- Job: hold a loose pack of thin steel plates together as a motor core while it is wound and varnished, and keep the plates in line. Four are used per core.
- The pack is 142 mm long.
- Each cleat lies in a lengthwise groove in the pack's outside, 6.1 mm wide. From the core's axis, the groove floor is at radius 84.5 mm and the pack's outside at 87.55 mm.
- A housing closes over the pack afterwards, so nothing may stand above the outside. One end face of the pack seats on a ledge in the housing, which reaches in to radius 86.2 mm; what stands out past that face must pass inside the ledge.
- On the end faces, winding slots reach out to radius 74 mm, and the coil ends begin 4 mm from the face.
- It goes through the varnish oven with the core and stays in the motor.
- 24,000 a year.

This is a long, shallow clamp that has to grip both end faces without touching the winding. A strip of DC01 steel, 0.8 mm thick, does it: blanked, then bent into a U with 0.5 mm inside radii.

The strip is 6 mm wide, so it has 0.1 mm of play in the groove and keeps the plates from turning against each other. Its lips are 141.8 mm apart inside. They spring open 0.2 mm over the 142 mm pack and pinch it.

The lips are 6 mm high, measured from the strip's outer face. Seated 0.3 mm above the groove floor, they reach in to radius 79.6 mm, which leaves 5.6 mm to the slots. At 0.8 mm thick they also stay clear of the coil ends. The strip's back lies almost 2 mm below the core's outside, clear of the housing's bore. Its outer face is at radius 85.6 mm, so the bent end also passes inside the housing's ledge, with about 0.5 mm to spare.

The model, in FreeCAD:

```python
"""Cleat. Y runs along the core, from the middle of the pack. Z = 0 is the strip's outer face, 85.6 mm from the core's axis, and Z points towards that axis."""

import FreeCAD as App
import Part
from FreeCAD import Vector

CLEAT_W = 6
CLEAT_T = 0.8
CLEAT_LIP = 6
CLEAT_BEND = 0.5
STACK_FROM, STACK_TO = 150, 292
STACK_L = STACK_TO - STACK_FROM

CLEAT_SPAN = STACK_L - 0.2  # its lips spring over the stack and pinch it

inner, outer, bend = CLEAT_SPAN / 2, CLEAT_SPAN / 2 + CLEAT_T, CLEAT_BEND + CLEAT_T


def rounded_block(width, half_length, z, radius):
    """Block centred in X and Y that stands on z, its two bottom edges along X rounded."""
    block = Part.makeBox(width, 2 * half_length, CLEAT_LIP, Vector(-width / 2, -half_length, z))
    edges = [
        e for e in block.Edges
        if abs(e.CenterOfMass.x) < 1e-6 and abs(e.CenterOfMass.z - z) < 1e-6
    ]
    return block.makeFillet(radius, edges)


pocket = rounded_block(2 * CLEAT_W, inner, CLEAT_T, CLEAT_BEND)
cleat = rounded_block(CLEAT_W, outer, 0, bend).cut(pocket)

result = cleat
Part.show(result)
```
